A pair of these levers turns the stroke of a gripper's piston, 5.9 mm along z, into 4 mm of jaw travel along x. Taking the 3 mm pivot pin as zero, the piston rod's axis is 14 mm away in x; its groove is 3.12 mm high, between a 3.8 mm core and 9.4 mm flanges, and is level with the pin at mid-stroke. The jaw's notch, 3.12 mm wide, is straight above the pin at mid-stroke and reaches from 5.9 to 9.4 mm up. The lever works in a slot 4.2 mm wide, with a floor 3.35 mm below the pin and a wall 3.35 mm outboard; from 6 mm inboard of the pin to the piston rod the floor is open. At 8 bar the piston loads it with 69 N and the jaw with 103 N. Both ends slide under load at every grip, with grease. Demand is 1,000 a year.

The two strokes fix the ratio of the arms at 5.9 to 4, and the notch fixes the short one. At 7 mm its round tip stays in the notch through the whole swing of 16.6° each way. The long arm is then 10.4 mm, at a right angle, and its tip runs in the groove without touching the core.

Both tips have a radius of 1.5 mm, which leaves 0.12 mm in groove and notch. The hub's 3.2 mm radius clears floor and wall by 0.15 mm. Necks 2.2 mm wide let the tips swing freely. At a thickness of 4 mm, the long neck sees 69 × 5.3/3.2 = 114 MPa where it widens into the hub.

Wear matters more than strength, so I mill the crank from 42CrMo4 flat bar, harden it to 52 HRC and grind the 3.03 mm bore. Tumbling smooths the edges, and the finish is black.

CAD program (FreeCAD, mm):

```python
"""Bell crank, drawn in the xy plane with the pin's axis on z.

It lies turned 33.9 degrees clockwise from mid-stroke; turned back, its y is the gripper's z.
"""

import math
import FreeCAD as App
import Part
from FreeCAD import Vector

PISTON_ARM, JAW_ARM = 10.4, 7
CRANK_T, HUB_R, TIP_R, CRANK_BORE = 4, 3.2, 1.5, 3.03
NECK_W, NECK_R, BACK_R, THROAT_R = 2.2, 2.2, 4, 4.1  # arms of the crank and their blends
CRANK_TURN = math.degrees(math.atan2(JAW_ARM, PISTON_ARM))  # brings both tips level


def blend(round_r, radius):
    """Start, middle and end of the arc from a neck's side to a round end, as (along, across) from the round's centre."""
    half = NECK_W / 2
    along = math.sqrt((round_r + radius)**2 - (half + radius)**2)
    centre = Vector(along, half + radius, 0)
    on_neck = Vector(along, half, 0)
    on_round = centre * (round_r / (round_r + radius))
    towards = (on_neck + on_round) * 0.5 - centre
    middle = centre + towards * (radius / towards.Length)
    return [(p.x, p.y) for p in (on_neck, middle, on_round)]


def crank_outline():
    """Hub at the origin, and two necked arms with round tips; the long arm, for the piston, points to the left until the last line turns the whole."""
    half = NECK_W / 2
    back, neck = blend(HUB_R, BACK_R), blend(TIP_R, NECK_R)
    diagonal = math.sqrt(0.5)
    throat = half + THROAT_R
    throat_mid = throat - THROAT_R * diagonal

    # each blend, and the point that the round after it passes through (None: a straight side)
    sections = [
        ([(-a, -b) for a, b in back], (HUB_R * diagonal, -HUB_R * diagonal)),
        ([(b, a) for a, b in reversed(back)], None),
        ([(b, JAW_ARM - a) for a, b in neck], (0, JAW_ARM + TIP_R)),
        ([(-b, JAW_ARM - a) for a, b in reversed(neck)], None),
        ([(-half, throat), (-throat_mid, throat_mid), (-throat, half)], None),
        ([(a - PISTON_ARM, b) for a, b in neck], (-PISTON_ARM - TIP_R, 0)),
        ([(a - PISTON_ARM, -b) for a, b in reversed(neck)], None),
    ]
    edges = []
    for i, (points, via) in enumerate(sections):
        start, middle, end = [Vector(x, y, 0) for x, y in points]
        following = Vector(*sections[(i + 1) % len(sections)][0][0], 0)
        edges.append(Part.Arc(start, middle, end).toShape())
        if via is None:
            edges.append(Part.LineSegment(end, following).toShape())
        else:
            edges.append(Part.Arc(end, Vector(*via, 0), following).toShape())
    face = Part.Face(Part.Wire(edges))
    return face.rotated(Vector(0, 0, 0), Vector(0, 0, 1), -CRANK_TURN)


crank = crank_outline().translated(Vector(0, 0, -CRANK_T / 2)).extrude(Vector(0, 0, CRANK_T))
bore = Part.makeCylinder(CRANK_BORE / 2, CRANK_T + 2, Vector(0, 0, -CRANK_T / 2 - 1))

result = crank.cut(bore)
Part.show(result)
```
